This sheet is one layer of a motor's stator core, which is 13 mm long and built from 18 equal segments at 20°, each carrying one coil. Measured from the motor's axis, the finished core has a 59.6 mm H9 bore and an 85 mm js9 seat, ground once the ring is closed. The coil and its insulation lie between radii 31 and 39.2 mm, and go on before the segment meets its neighbours. Segments then slide together along the axis and must hold as a ring without a clamp. Insulating caps have to be located on the ends of each stack, at a radius of 39.5 mm.

Twenty rotor poles put up to 0.9 T in the air gap, reversing at up to 667 Hz. Peak torque loads each stack's tooth tip with 7 N. About two million sheets are needed a year.

At 667 Hz thick steel would run hot, so I take M270-35A, 0.35 mm thick; 37 sheets make 12.95 mm. Two million a year pay for a die.

The sheet is a T. One tooth gathers 0.9 × 29.8 × 2 × sin 100° / 10 = 5.3 T·mm, so a tooth 5 mm wide runs at 1.1 T and leaves room for the coil's own field. The yoke is 3.2 mm deep beside the tooth's root and 2.7 mm at the joint, where it carries half that flux. The shoe spreads toward the bore and leaves 0.9 mm to the next one; no wire has to pass there.

A round tongue of 0.6 mm radius on a 0.8 mm neck hooks into the neighbour's groove. With 0.02 mm of play it catches 0.18 mm a side. A slot 1.8 by 1 mm, at the tooth's root, lines up the stack and takes the caps' pegs. The die leaves 0.4 mm on the back, which the grinding removes.

CAD program (FreeCAD, mm):

```python
"""Lamination."""

import math
import FreeCAD as App
import Part
from FreeCAD import Vector

SEAT_D = 85  # js9, for the joint's housing; ground after potting, on an arbor in the bore
BORE_D = 59.6  # H9; bored clean after potting
TEETH = 18
TOOTH_PITCH = 360 / TEETH
SHEET = 0.35
SLOT_OPENING = 0.9
SHOE_TIP, SHOE_BACK_W = 29.9, 7.4  # where the shoe's tips begin to slope, from the axis, and its width at the back
TOOTH_W = 5
SHOE_BACK, YOKE_FRONT = 31, 39.2  # the slot's two flat ends, from the axis
SLOT_CORNER, SHEET_CORNER = 0.4, 0.2
TONGUE_AT, TONGUE_R, TONGUE_NECK, TONGUE_OUT = 41.2, 0.6, 0.8, 0.75  # the round dovetail between segments; its head catches 0.18 a side
TONGUE_PLAY = 0.02  # the groove is so much wider all round, and lies so much deeper, so that its lips hold the joint shut within 0.01
KEY_AT, KEY_L, KEY_W = 39.5, 1.8, 1  # the slot that lines up a stack and takes the insulators' pegs, behind the tooth's root


def polar(r, angle):
    a = math.radians(angle)
    return Vector(r * math.cos(a), r * math.sin(a), 0)


def at_polar(r, angle, z=0):
    """A place at that radius and angle, its X pointing outward."""
    turn = App.Rotation(Vector(0, 0, 1), angle)
    return App.Placement(turn.multVec(Vector(r, 0, z)), turn)


def line(a, b):
    return Part.LineSegment(a, b).toShape()


def arc(a, middle, b):
    return Part.Arc(a, middle, b).toShape()


def rounded_path(start, corners, end):
    """Lines from start to end by way of the corners, each a point and its radius."""
    points = [start] + [point for point, radius in corners] + [end]
    edges = []
    last = start
    for i, (point, radius) in enumerate(corners, 1):
        back = (points[i - 1] - point).normalize()
        ahead = (points[i + 1] - point).normalize()
        half = back.getAngle(ahead) / 2
        a = point + back * (radius / math.tan(half))
        b = point + ahead * (radius / math.tan(half))
        middle = point + (back + ahead).normalize() * (radius / math.sin(half) - radius)
        edges += [line(last, a), arc(a, middle, b)]
        last = b
    edges.append(line(last, end))
    return edges


def dovetail_foot(play):
    """Half the dovetail's width on the joint's face, with its rounded corners."""
    return TONGUE_NECK / 2 + play + SHEET_CORNER


def dovetail(play, place):
    """A round head on a neck, standing on the joint's face toward +Y; with play, the groove for it."""
    c = SHEET_CORNER
    neck = TONGUE_NECK / 2 + play
    foot = dovetail_foot(play)
    head_r = TONGUE_R + play
    head = Vector(0, TONGUE_OUT + play, 0)
    waist = head.y - math.sqrt((head_r + c) ** 2 - foot ** 2)
    edges = []
    ends = []
    for side in (-1, 1):
        # corner on the joint's face
        center = Vector(side * foot, c, 0)
        middle = center + Vector(-side, -1, 0).normalize() * c
        edges.append(arc(Vector(side * foot, 0, 0), middle, Vector(side * neck, c, 0)))
        edges.append(line(Vector(side * neck, c, 0), Vector(side * neck, waist, 0)))
        # corner between neck and head
        center = Vector(side * foot, waist, 0)
        to_head = (head - center).normalize()
        middle = center + (to_head + Vector(-side, 0, 0)).normalize() * c
        end = center + to_head * c
        edges.append(arc(Vector(side * neck, waist, 0), middle, end))
        ends.append(end)
    edges.append(arc(ends[0], head + Vector(0, head_r, 0), ends[1]))
    return [e.transformed(place.toMatrix(), True) for e in edges]


def flank(side, play):
    """One side of the shoe, tooth and yoke, from the bore to the dovetail."""
    half = math.radians(TOOTH_PITCH / 2)
    tip = SLOT_OPENING / 2 / math.sin(half)
    corners = [
        (Vector(SHOE_TIP, side * (SHOE_TIP - tip) * math.tan(half), 0), SHEET_CORNER),
        (Vector(SHOE_BACK, side * SHOE_BACK_W / 2, 0), SHEET_CORNER),
        (Vector(SHOE_BACK, side * TOOTH_W / 2, 0), SLOT_CORNER),
        (Vector(YOKE_FRONT, side * TOOTH_W / 2, 0), SLOT_CORNER),
        (Vector(YOKE_FRONT, side * YOKE_FRONT * math.tan(half), 0), SHEET_CORNER),
    ]
    start = polar(BORE_D / 2, side * BORE_ANGLE)
    end = polar(TONGUE_AT - dovetail_foot(play), side * TOOTH_PITCH / 2)
    return rounded_path(start, corners, end)


# half the angle that the shoe takes up in the bore
BORE_ANGLE = TOOTH_PITCH / 2 - math.degrees(math.asin(SLOT_OPENING / BORE_D))

half = TOOTH_PITCH / 2

# tooth, shoe and yoke
edges = [arc(polar(BORE_D / 2, -BORE_ANGLE), polar(BORE_D / 2, 0), polar(BORE_D / 2, BORE_ANGLE))]
edges += flank(1, 0)
edges += flank(-1, TONGUE_PLAY)

# tongue and groove
edges += dovetail(0, at_polar(TONGUE_AT, half))
edges += dovetail(TONGUE_PLAY, at_polar(TONGUE_AT, -half))
edges.append(line(polar(TONGUE_AT + dovetail_foot(0), half), polar(SEAT_D / 2, half)))
edges.append(line(polar(TONGUE_AT + dovetail_foot(TONGUE_PLAY), -half), polar(SEAT_D / 2, -half)))

# the ground seat
edges.append(arc(polar(SEAT_D / 2, -half), polar(SEAT_D / 2, 0), polar(SEAT_D / 2, half)))

outline = Part.Wire(Part.sortEdges(edges)[0])
sheet = Part.Face(outline).extrude(Vector(0, 0, SHEET))

# key slot
x1, x2 = KEY_AT - (KEY_L - KEY_W) / 2, KEY_AT + (KEY_L - KEY_W) / 2
r = KEY_W / 2
key = Part.Wire([
    line(Vector(x1, -r, 0), Vector(x2, -r, 0)),
    arc(Vector(x2, -r, 0), Vector(x2 + r, 0, 0), Vector(x2, r, 0)),
    line(Vector(x2, r, 0), Vector(x1, r, 0)),
    arc(Vector(x1, r, 0), Vector(x1 - r, 0, 0), Vector(x1, -r, 0)),
])

result = sheet.cut(Part.Face(key).extrude(Vector(0, 0, SHEET)))
Part.show(result)
```
